A small conveyor takes cut pieces to the operator. Design the drum shell that serves at both of its ends. The endless PVC belt is 258 mm wide and 3 mm thick, and has no side guides, so the drum itself must keep it centred. The underside of the upper run lies 50 mm above the drum's axis. The side plates are 290 mm apart, and the drum sits midway. Into each end goes a steel hub, a disc 90 mm in diameter and 20 mm thick, which is welded in and turns with the drum. Belt speed is 0.24 m/s; the belt loads a drum with up to 2 kN. Sixty are needed each year.

The belt's height fixes the diameter at 100 mm. I make the drum 264 mm long, so the 258 mm belt has 3 mm to spare on each side and the drum stays 13 mm clear of the side plates.

To centre the belt I give it a crown. The middle 124 mm is cylindrical; the outer 70 mm at each end tapers to 99.4 mm. A belt that drifts is steered back towards the larger diameter.

The shell is turned from mild steel tube with a 6 mm wall, which welds well to the hubs. Each end is bored to 90 mm for 20 mm. That leaves a 1 mm shoulder against which the hub is set square, and 4.7 mm of wall outside it. A 0.5 mm chamfer at the mouth makes room for the weld.

The part in CadQuery (millimetres):

```python
"""Drum."""

import cadquery as cq

DRUM_D = 100
DRUM_L = 264
DRUM_WALL = 6
CROWN = 0.6
CROWN_L = 70
HUB_D = 90
HUB_T = 20
HUB_CHAMFER = 0.5

end, seat, inside = DRUM_L / 2, DRUM_L / 2 - HUB_T, DRUM_D - 2 * DRUM_WALL

# half section (radius, z), revolved about z
section = [
    (HUB_D / 2, -end + HUB_CHAMFER),
    (HUB_D / 2 + HUB_CHAMFER, -end),
    ((DRUM_D - CROWN) / 2, -end),
    (DRUM_D / 2, CROWN_L - end),
    (DRUM_D / 2, end - CROWN_L),
    ((DRUM_D - CROWN) / 2, end),
    (HUB_D / 2 + HUB_CHAMFER, end),
    (HUB_D / 2, end - HUB_CHAMFER),
    (HUB_D / 2, seat),
    (inside / 2, seat),
    (inside / 2, -seat),
    (HUB_D / 2, -seat),
]

result = cq.Workplane("XZ").polyline(section).close().revolve(360, (0, 0), (0, 1))
```
